A prosthetic hand is bolted to a forearm socket, one printed plastic face against the other. This part lies between them and evens out the contact.

- Datum: the bolt's axis. The bolt needs a 9 mm hole.
- Two 4 mm pins pass through, opposite each other, 16 mm from the axis. They stay with the hand when its turn is set.
- The hand's face is 43 by 33.5 mm; the socket's flat is about 42 by 34 mm.
- Clamp: 1010 N, kept up by springs that can follow about 0.8 mm of settling in all.
- Up to 4 mm of thickness is free between the faces.
- It meets sweat and the wearer's sleeve.
- 50 a year.

The part has to give a little, so that two printed faces bear all over and not on their high spots. Leather does that. The clamp puts only about 1 MPa on it, 1010 N over some 1,000 mm². At 3 mm thick, a tenth of set costs 0.3 mm, well within what the springs follow.

It is cut by laser from sheet, which makes each outline without a die. The oval, 58 by 38 mm, is larger than both faces, so no plastic edge meets its twin. One pair of 4.3 mm pin holes is enough, because the shim turns with the hand. The oval sits 4.5 mm off the bolt, and the ear that overhangs on that side is curled 60 degrees toward the hand over a warm form. There are also two 2.2 mm holes.

The part in CadQuery (millimetres):

```python
"""Wrist shim."""

import math
import cadquery as cq

BOLT_HOLE = 9
PIN_D = 4
PIN_CIRCLE = 32
PIN_PLAY = 0.3
SHIM_T, SHIM_OVAL, SHIM_END, SHIM_CENTRE, SHIM_TURN = 3, (29, 19), 14, (4.5, -0.5), 5  # half length and width, radius of its ends
EAR_WAY, EAR_ROOT, EAR_ANGLE, EAR_RADIUS, EAR_K = 15, 21, 60, 3, 0.38
SHIM_HOLES, SHIM_HOLE = [(26.7, -8), (-14, -13.5)], 2.2


def turned(x, z, angle):
    c, s = math.cos(math.radians(angle)), math.sin(math.radians(angle))
    return cq.Vector(x * c - z * s, x * s + z * c)


def pin_places(turn=0):
    return [turned(PIN_CIRCLE / 2, 0, turn + side) for side in (0, 180)]


def oval_arcs(a, b, r):
    """The four arcs of an oval of half length a and half width b with ends of radius r, anticlockwise: centre, radius, start angle, sweep."""
    side = (a * a + b * b - 2 * a * r) / (2 * (b - r))
    half = math.degrees(math.atan2(side - b, a - r))
    arcs = [((a - r, 0), r, -half, 2 * half), ((0, b - side), side, half, 180 - 2 * half)]
    return [(turned(*centre, turn), radius, start + turn, sweep) for turn in (0, 180) for centre, radius, start, sweep in arcs]


def shim_arcs():
    """The shim's oval. The ear lies toward +x, the palm's side is up."""
    return [(cq.Vector(*SHIM_CENTRE) + turned(centre.x, centre.y, SHIM_TURN), radius, start + SHIM_TURN, sweep) for centre, radius, start, sweep in oval_arcs(*SHIM_OVAL, SHIM_END)]


def shim_blank():
    arcs = shim_arcs()
    centre, radius, start, _ = arcs[0]
    first = centre + turned(radius, 0, start)
    outline = cq.Workplane("XY").moveTo(first.x, first.y)
    for centre, radius, start, sweep in arcs:
        middle, end = [centre + turned(radius, 0, start + part * sweep) for part in (0.5, 1)]
        outline = outline.threePointArc((middle.x, middle.y), (end.x, end.y))
    return (
        outline.close()
        .pushPoints([(0, 0)]).circle(BOLT_HOLE / 2)
        .pushPoints(SHIM_HOLES).circle(SHIM_HOLE / 2)
        .pushPoints([p.toTuple()[:2] for p in pin_places(EAR_WAY)]).circle((PIN_D + PIN_PLAY) / 2)
        .extrude(SHIM_T)
    )


def ear_allowance():
    return math.radians(EAR_ANGLE) * (EAR_RADIUS + EAR_K * SHIM_T)


def chord(x):
    """The low and high y of the blank at x, between its two long sides."""
    _, (high, radius, _, _), _, (low, _, _, _) = shim_arcs()
    return low.y - math.sqrt(radius**2 - (x - low.x) ** 2), high.y + math.sqrt(radius**2 - (x - high.x) ** 2)


def beyond(x):
    return cq.Workplane("XY").box(100, 100, 100, centered=(False, True, True)).translate((x, 0, 0))


blank = shim_blank()
fold = (EAR_ROOT, 0, SHIM_T + EAR_RADIUS), (EAR_ROOT, -1, SHIM_T + EAR_RADIUS)
curl = []
for share in (0, 0.25, 0.5, 0.75, 1):
    y0, y1 = chord(EAR_ROOT + share * ear_allowance())
    corners = [(y0, 0), (y1, 0), (y1, SHIM_T), (y0, SHIM_T)]
    section = cq.Wire.makePolygon([cq.Vector(EAR_ROOT, y, z) for y, z in corners], close=True)
    curl.append(section.rotate(cq.Vector(*fold[0]), cq.Vector(*fold[1]), share * EAR_ANGLE))
flat = blank.cut(beyond(EAR_ROOT))
ear = (
    blank.intersect(beyond(EAR_ROOT + ear_allowance()))
    .translate((-ear_allowance(), 0, 0))
    .rotate(*fold, EAR_ANGLE)
)
bend = cq.Workplane(obj=cq.Solid.makeLoft(curl))

result = flat.union(bend).union(ear)
```
